- Output shaft of a robot joint's cycloid reducer: collects torque from two discs and hands it to the next limb.
- Datum: z along the axis, output face at z = 124.
- Limb: six M5 and six 6 mm dowels on a 38 circle, 25 bore; dowel holes within a 0.02 zone.
- Bearings: two 50 x 65 x 7, at z = 51 to 58 and 117 to 124.
- Disc pins: six hardened, 8 across, on a 52 circle, pressed in and reaching back to z = 24.5. The discs push on them at z = 28.75 and 36.25. The standing pin ring ends at z = 39.9; the sleeve that follows is bored 66.5 there.
- Input shaft's bearing: 24 across, 6 wide, from z = 41.
- Ring magnet: 50 bore, glued on at z = 61 to 67.
- Torque: 100 N m lasting, 160 peak, 10 rpm, in grease.
- 55 a year.

The pins decide the material. With the usual uneven sharing, one disc pushes a pin with up to 4 x 80 / (6 x 0.026) = 2.05 kN at peak. The far disc does so 12 mm outside the flange, and the pin has 9 mm of full seat. That presses the mouth of the hole with about 350 MPa, beyond the yield of 6061 but not of 7075-T6.

The flange is 65 across and 9 thick, and leaves 2.5 of wall outside the pin holes. Everything else is round, so I turn it from bar. The pin and dowel holes are reamed on the mill.

Between magnet and nose the outside drops to 33, leaving a 4 mm wall round the bore. At 160 N m it is twisted with 34 MPa, so the metal there isn't missed. The nose keeps its full 50 over 20 mm, which takes threads 12.5 deep, dowel holes 11 deep and the outer bearing.

The model, in build123d:

```python
"""Large carrier."""

import math
from functools import cache
from build123d import *

BEARINGS = {"6001": (12, 28, 8), "6800": (10, 19, 5), "6901": (12, 24, 6), "MR128": (8, 12, 3.5), "6804": (20, 32, 7),  # ISO 15
            "6805": (25, 37, 7), "6806": (30, 42, 7), "6808": (40, 52, 7), "6810": (50, 65, 7)}
LEAD_IN = 0.5       # chamfer on seats, spigots and shaft ends
PRESS = 0.02        # interference on the diameter, in metal
RING_PRESS = 0.01   # the same under a thin bearing's inner ring, k5, and round the eccentric's nose bearing, N7
DOWEL_HOLE = 11
LOBES = 21          # hardened pins, bedded in the ring; a disc has one lobe less, and the stage gives 20:1
ROLLER_PLAY = 0.03  # on the diameter, in a cam's roller bearing
OUTPUT_PINS = 6
GEARHEAD_RATIO = 26.9  # the train passes 62%: gearhead 81%, spur pair 97%, cycloid 79%
SIDE_GAP = 1        # between turning and standing faces
MAGNET_LENGTH = 6
BOARD_SENSOR_Y = -19


class Drive:
    """Sizes that follow from those of a drive class."""

    def __init_subclass__(d):
        d.offset = d.module * (d.pinion_teeth + d.wheel_teeth) / 2
        d.wheel_room = d.module * (d.wheel_teeth + 2) + 2 * d.tip_room
        d.pinion_room = d.module * (d.pinion_teeth + 2) + 2 * SIDE_GAP
        d.gear_z = d.idler_boss + SIDE_GAP / 2
        d.floor_z = d.gear_z + d.gear_width + SIDE_GAP / 2
        d.motor_z = d.floor_z + d.motor_wall
        d.ring_z = d.floor_z + d.floor
        d.drum_z = d.ring_z + d.ring_width
        d.disc_bore = d.cam_d + 2 * d.roller_d + ROLLER_PLAY
        d.shaft_d, d.shaft_seat, d.shaft_bearing_width = BEARINGS[d.shaft_bearing]
        d.hub_d, d.seat_d, d.seat_width = BEARINGS[d.output_bearing]
        d.nose_d, d.tail_d, d.hub_seat_d = d.shaft_d + RING_PRESS, d.shaft_d - RING_PRESS, d.hub_d + RING_PRESS
        d.ring_bore, d.sleeve_d = d.lobe_circle + 0.4, d.seat_d + 5
        d.flange_z = math.ceil(d.drum_z) + SIDE_GAP
        d.middle_z = (d.ring_z + d.flange_z) / 2
        d.bearing_z = d.flange_z + d.flange + SIDE_GAP
        d.magnet_z = d.bearing_z + d.seat_width + 3
        d.board_z = d.magnet_z + MAGNET_LENGTH / 2 - BOARD_SENSOR_Y
        d.ratio = GEARHEAD_RATIO * d.wheel_teeth / d.pinion_teeth * (LOBES - 1)


class Large(Drive):
    name, length, drum_d, rib_circle, rib_d, bolt, bolt_length = "Large", 124, 100, 110, 12, 5, 50
    cover, idler_boss, floor, motor_wall, wall = 3, 8, 9, 4, 2
    module, pinion_teeth, wheel_teeth, gear_width, hexagon, tip_room = 1.5, 30, 64, 6, 10, 1
    lobe_circle, lobe_d, lobe_length, throw, ring_width, disc_width = 80, 6, 20, 1.5, 15.88, 6.35
    cam_d, cam_width, collar_d, rollers, roller_d, roller_length = 20.4, 6.5, 34, 19, 4, 6  # static rating 15 kN, for 3.9 kN at peak
    pin_circle, pin_d, pin_length, flange_d, flange = 52, 8, 26, 65, 9
    register_d, sleeve_flange, sleeve_window = 92, 4.5, 34
    shaft_bearing, output_bearing, idler_bearing = "6901", "6810", "6805"
    output_circle, output_screws, dowel, pilot, magnet_d, board_r = 38, 6, 6, 25, 58, 33
    motor_d, gearhead_length, motor_length, motor_pilot, motor_circle, motor_screw = 42, 33, 66, 25, 35, 4
    motor_boss, motor_screw_length = 4.5, 10
    rated, peak, speed, amps = 100, 160, 60, 8  # 1148:1; the motor gives 0.14 N m at 8 A and 11500 rpm, and 0.225 at 12.7 A


ADD = Mode.ADD
CUT = Mode.SUBTRACT
X, Y, Z = Vector(1, 0, 0), Vector(0, 1, 0), Vector(0, 0, 1)
HERE = Location()


def polar(radius, angle, centre=(0, 0)):
    return centre[0] + radius * math.cos(math.radians(angle)), centre[1] + radius * math.sin(math.radians(angle))


def bolt_circle(diameter, count, first=0, centre=(0, 0)):
    return [polar(diameter / 2, first + k * 360 / count, centre) for k in range(count)]


def circles(diameter, centres=((0, 0),)):
    with BuildSketch() as sketch:
        with Locations(*centres):
            Circle(diameter / 2)
    return sketch.sketch


def outline(points):
    """A polygon; a third number rounds that corner."""
    area = sum(a[0] * b[1] - b[0] * a[1] for a, b in zip(points, points[1:] + points[:1]))
    with BuildSketch() as sketch:
        Polygon(*[p[:2] for p in points][::1 if area > 0 else -1], align=None)
        for radius in sorted({p[2] for p in points if len(p) > 2 and p[2]}):
            corners = [p[:2] for p in points if p[2:] == (radius,)]
            fillet([v for v in sketch.vertices() if any(math.dist((v.X, v.Y), c) < 1e-4 for c in corners)], radius)
    return sketch.sketch


def pad(sketch, axis, span, mode=ADD, at=HERE):
    """Extrudes a sketch over a span of an axis. The sketch is in (y, z), (x, z) or (x, y)."""
    low, high = sorted(span)
    plane, way = {"x": (Plane.YZ.offset(low), X), "y": (Plane.XZ.offset(-low), Y), "z": (Plane.XY.offset(low), Z)}[axis]
    extrude(at * plane.location * sketch, high - low, dir=direction(at, way), mode=mode)


def pocket(sketch, axis, span, at=HERE):
    pad(sketch, axis, span, CUT, at)


def turned(profile, mode=ADD, at=HERE):
    """Revolves a profile of (diameter, z) about z."""
    section = outline([(p[0] / 2, *p[1:]) for p in profile])
    revolve(at * Plane.XZ.location * section, Axis(at.position, direction(at, Z)), mode=mode)


def direction(place, way):
    return (place * Pos(way)).position - place.position


def output_spots(d):
    return bolt_circle(d.output_circle, d.output_screws, 180 / d.output_screws)


def dowel_spots(d):
    return bolt_circle(d.output_circle, d.output_screws)


def carrier_profiles(d):
    """Outside and inside, as (diameter, z) from the flange to the output face."""
    c, seat, shoulder, waist = LEAD_IN, d.hub_seat_d, d.hub_d + 3, d.pilot + 8
    land, nose = d.magnet_z + MAGNET_LENGTH + 1, d.length - 4 * d.bolt
    seat_end = d.flange_z + d.shaft_bearing_width
    outside = [(d.flange_d, d.flange_z), (d.flange_d, d.bearing_z - SIDE_GAP), (shoulder, d.bearing_z - SIDE_GAP),
               (shoulder, d.bearing_z), (seat, d.bearing_z), (seat, land), (waist, land), (waist, nose),
               (seat, nose), (seat, d.length - c), (seat - 2 * c, d.length)]
    inside = [(d.shaft_seat + 2 * c, d.flange_z), (d.shaft_seat - RING_PRESS, d.flange_z + c), (d.shaft_seat - RING_PRESS, seat_end),
              (d.shaft_seat - 3, seat_end), (d.shaft_seat - 3, d.bearing_z), (d.pilot, d.bearing_z),
              (d.pilot, d.length - c), (d.pilot + 2 * c, d.length)]
    return outside, inside


@cache
def make_carrier(d):
    outside, inside = carrier_profiles(d)
    with BuildPart() as carrier:
        turned(outside + inside[::-1])
        pocket(circles(d.pin_d - PRESS, bolt_circle(d.pin_circle, OUTPUT_PINS)), "z", (d.flange_z, d.bearing_z + LEAD_IN))
        pocket(circles(d.bolt, output_spots(d)), "z", (d.length - 2.5 * d.bolt, d.length))
        pocket(circles(d.dowel - PRESS, dowel_spots(d)), "z", (d.length - DOWEL_HOLE, d.length))
    return carrier.part


result = make_carrier(Large)
```
